Two geared motors drive a cleaning robot by chain, and each hangs on a plate that also sets the chain's tension. One plate design must serve both. Heights are above the glass, and x is from the carriage's middle.

- Motor face: 60 across, with a 40 mm pilot and four M5 threads on a 52 circle, square to the plate's axes.
- The motor's axis is at x = 0 and must clamp anywhere from 101 to 111 high.
- Three pillars carry the plate, each with an M6 screw and a washer of 17 mm. Two stand at x ±64, height 123. The third is at x = 0 and is itself set between 49 and 63.
- A cover lies at 143; the floor at 22.
- The chain pulls up to 950 N, 16 mm from the motor's face.
- Sheltered from rain but damp.
- 600 a year.

The plate is flat, so it is laser cut from 6 mm 6061. The 40.05 bore, which centres the motor, the four 5.5 holes and a recess round the lower slot are then machined in one set-up, from the motor's face.

The three slots follow from the ranges. The upper two are 10 mm long between centres, for the motor's travel. The lower one is 24, since it adds the third pillar's own 14 mm.

One corner of these ranges needs more than slots. With the motor at 101 and the third pillar at 63, their centres are 38 mm apart, but side by side on one face the motor and that pillar's washer need 30 + 8.5 = 38.5. So the lower slot lies in a recess, 18 wide and 3.5 deep. The washer is 3 thick, so it lies 0.5 below the motor's face and passes under its edge. It is put in with the motor set higher, before that is lowered. The screw's head, 10.5 across, clears the motor by 2.75, and the M6 x 20 screw goes 14.5 into the pillar's 16 of thread. The recess runs out at the plate's foot, where a rim would be under 1 mm thick.

The outline is the hull of those slots' centre lines, grown by 9.5 mm. That covers the 8.5 mm radius of the washers, and at the highest setting the plate's top stands at 142.5, just under the cover. Below, it tapers to the single slot.

The pull makes 950 x 16 = 15 N m. Across the motor's bore about 92 mm of width remains, so the stress stays under 30 MPa. The third pillar, at its lowest, takes 950 x 16 / 74 = 205 N of it. At the recess's upper end, 33 mm away, that makes 6.8 N m, and the 64 mm of full thickness beside the recess carry it with 18 MPa.

CAD program (CadQuery, mm):

```python
"""Motor plate. Slides up on its pillars to take up 1 % of the motor's chains."""

import math
import cadquery as cq

CLEAR = {3: 3.2, 4: 4.5, 5: 5.5, 6: 6.6, 8: 9, 10: 11, 12: 13}
MOTOR_SET = (101, 111)
SHOE_SET = (49, 63)
MOTOR_PILOT = 40
MOTOR_CIRCLE = 52
PILLAR_X = 64
PILLAR_Z = 123
PLATE_T, PLATE_EAR = 6, 9.5
RECESS_W, RECESS_DEPTH = 18, 3.5  # sinks the third pillar's washer, 17 x 3, below the motor's face
BOTH = (-1, 1)


def slots(body, xs, a, b, wide):
    """Upright slots at each x, drawn from the centre of one end, a, to the centre of the other, b."""
    return body.pushPoints([(x, (a + b) / 2) for x in xs]).slot2D(b - a + wide, wide, 90)


def square_pattern(pitch, x=0, y=0):
    return [(x + a * pitch / 2, y + b * pitch / 2) for a in BOTH for b in BOTH]


MOTOR_BORE, MOTOR_SCREWS = MOTOR_PILOT + 0.05, square_pattern(MOTOR_CIRCLE / math.sqrt(2))
TOP_SLOT, FOOT_SLOT = [z - PILLAR_Z for z in MOTOR_SET], (MOTOR_SET[0] - SHOE_SET[1], MOTOR_SET[1] - SHOE_SET[0])  # y runs downward from the motor's axis

plate = (
    cq.Workplane("XY")
    .polyline([(-PILLAR_X, TOP_SLOT[1]), (-PILLAR_X, TOP_SLOT[0]), (PILLAR_X, TOP_SLOT[0]), (PILLAR_X, TOP_SLOT[1]), (0, FOOT_SLOT[1])])
    .close()
    .offset2D(PLATE_EAR)
    .extrude(PLATE_T)
    .faces(">Z")
    .workplane(origin=(0, 0, 0))
    .hole(MOTOR_BORE)
    .pushPoints(MOTOR_SCREWS)
    .hole(CLEAR[5])
)
plate = slots(plate, (-PILLAR_X, PILLAR_X), *TOP_SLOT, CLEAR[6]).cutThruAll()
plate = slots(plate, (0,), *FOOT_SLOT, CLEAR[6]).cutThruAll()
# The recess runs out through the plate's foot
plate = slots(plate, (0,), FOOT_SLOT[0], FOOT_SLOT[1] + PLATE_EAR, RECESS_W).cutBlind(-RECESS_DEPTH)

result = plate
```
